- Lower half of a slide-in battery for a small drone. Datum: middle of the pack's lower front edge; y runs rearward, z up; mm.
- Bay: side walls 26.8 apart; the pack slides on two ledges that leave 23.2 between them. Length 44.
- Lid: the same outline, joined permanently at z 4.0. Its rim carries the ridge for the weld. Its tongues reach 1.2 down inside the base's walls and locate it; the two at the sides end at y 4.3, and keep the circuit board from following the blades when the pack is drawn out.
- Cell: soft pouch 24 x 35 x 6.5, from y 6.6, taped down. It must not be pinched.
- Circuit board: upright, 23.8 wide, from z 1.2, back face at y 5.4. The cell's tabs are soldered to it at x ±9.6.
- Receptacle: 6.4 wide, at x −6.1, open to the front from z 1.05. Three blades push into it at z 2.4 each time the pack goes in.
- Plastic rated V-0; the user handles and drops it.
- 200,000 a year.

The flame rating and the need for a permanent joint lead to PC-ABS V0, which moulds in thin walls and welds well by ultrasound.

The base is a plain tray, 26.4 mm wide, so it has 0.2 mm of play on each side of the bay. Walls and floor are 1.05 mm. That leaves 24.3 mm inside at the seam for the 24 mm cell. Draft of 1.2 degrees and rounded lower edges of 0.9 mm let it leave the mould and find its way into the bay.

Each insertion pushes the receptacle and its board rearward, toward the soft cell. A rib across the floor stops the board instead. It stands 0.05 mm behind the board and overlaps its lowest 1.45 mm, close to the height of the blades. It is 14 mm wide, which keeps it clear of the tabs. But its rear face stands less than 0.1 mm from the cell, where sharp edges could cut the pouch in a drop. So the rib's rear edges and the ends of its top are rounded to 0.4 mm; the edges toward the board stay square. A notch of 6.5 mm in the front wall lets the receptacle through.

The model, in CadQuery:

```python
"""Pack base."""

import cadquery as cq

DRAFT = 0.8
PACK_W = 26.4
PACK_L = 44
PACK_SEAM = 4.0
PACK_WALL = 1.05
PACK_R = 2.2
CONTACT_X = -6.1
RECEPTACLE = (6.4, 4.6, 2.75)
BOARD_T = 0.8


def pack_half(height, wall=0.0):
    """A tray drawn downward from the seam; with a wall, the room inside it."""
    plan = (
        cq.Sketch()
        .rect(PACK_W - 2 * wall, PACK_L - 2 * wall)
        .vertices()
        .fillet(PACK_R - wall)
    )
    seam = cq.Plane(origin=(0, PACK_L / 2, PACK_SEAM), xDir=(1, 0, 0), normal=(0, 0, -1))
    return (
        cq.Workplane(seam)
        .placeSketch(plan)
        .extrude(height - wall, taper=1.2)
        .faces("<Z")
        .edges()
        .fillet(0.25 if wall else 0.9)
    )


def receptacle_notch():
    return (
        cq.Workplane("XY", origin=(CONTACT_X, 0.5, PACK_WALL))
        .rect(RECEPTACLE[0] + 0.1, 3)
        .extrude(PACK_SEAM + 1 - PACK_WALL)
    )


def make_pack_base():
    behind = RECEPTACLE[1] + BOARD_T + 0.05
    # takes the push of the blades
    rib = (
        cq.Workplane("XY", origin=(0, behind + 0.55, PACK_WALL - 0.1))
        .rect(14, 1.1)
        .extrude(1.7, taper=DRAFT)
    )
    base = (
        pack_half(PACK_SEAM)
        .cut(pack_half(PACK_SEAM, PACK_WALL))
        .cut(receptacle_notch())
        .union(rib)
    )
    # the rib's rear edges and the ends of its top, so that nothing sharp faces the pouch
    return base.edges(
        cq.selectors.BoxSelector(
            (-8, behind + 0.5, PACK_WALL + 0.1), (8, behind + 1.2, PACK_SEAM)
        )
    ).fillet(0.4)


result = make_pack_base()
```
